- Job: the front frame of a benchtop oven's case. It closes the gap between the outer cover and a recessed door bay.
- Datum: bottom middle of the case's front face.
- Cover behind it: an upside-down U of 1.2 mm steel, 330 mm wide and 362 mm high, with 16 mm outside radii at the top. Its front edge lies 16 mm behind the datum face. The two must read as one surface and come off together, straight up.
- Door bay: 263 mm wide inside, with its ceiling at 329 mm. Its 1.2 mm walls end 1.7 mm behind the datum face.
- Control strip: 262.4 mm wide, level with the datum face, from the bottom up to 61 mm. It stays on the oven.
- The opened door rests two rubber buffers on the left front edge, at heights of 91 and 299 mm.
- Wiped with alcohol; up to about 75 °C beside the bay.
- 600 a year.

The frame has to continue the cover, so it is the same 1.2 mm steel, DC01, which draws and welds well. The top corners curve both ways and cannot be folded, so it is pressed from a laser-cut blank and trimmed.

The front edges have a 12 mm radius, which gives the door buffers a round seat. In a 16 mm depth that leaves 4 mm of straight flank to butt against the cover for welding and dressing flush. The top corners repeat the cover's 16 mm radius.

The opening is 264 mm wide and 329 mm high. Each side edge stands 0.5 mm back from the bay's inner face and covers 0.7 mm of its 1.2 mm wall, so the raw edge is largely hidden. The borders are 33 mm wide. The opening runs out at the bottom, so the frame lifts past the control strip with 0.8 mm to spare on each side.

The part in OpenSCAD (millimetres):

```openscad
// Bezel.

$fn = 96;

WIDTH = 330;
HEIGHT = 362;
CORNER_R = 16;
EDGE_R = 12;
BEZEL_D = 16;
RECESS_W = 263;
RECESS_H = 268;
STRIP_H = 61;
SHEET = 1.2;
eps = 0.01;

// Section from a corner's axis out to the skin, with the rounded front edge.
module edge_profile(inset, depth) {
    r = EDGE_R - inset;
    steps = $fn / 4;
    polygon(concat(
        [[0, -depth], [CORNER_R - inset, -depth]],
        [for (i = [0:steps])
            [CORNER_R - EDGE_R + r * cos(90 * i / steps),
             -EDGE_R + r * sin(90 * i / steps)]],
        [[0, -inset]]
    ));
}

// The cabinet's rounded front as a solid, an inset under its skin.
module bezel_form(inset = 0, below = 0, depth = BEZEL_D) {
    hull()
        for (side = [0, 1])
            mirror([side, 0, 0])
                translate([WIDTH / 2 - CORNER_R, 0, 0]) {
                    translate([0, HEIGHT - CORNER_R, 0])
                        rotate_extrude()
                            edge_profile(inset, depth);
                    translate([0, eps - below, 0])
                        rotate([90, 0, 0])
                            linear_extrude(eps)
                                edge_profile(inset, depth);
                }
}

difference() {
    bezel_form();
    bezel_form(SHEET, below = 1, depth = BEZEL_D + 1);
    cube([RECESS_W + 1, 2 * (STRIP_H + RECESS_H), BEZEL_D], center = true);
}
```
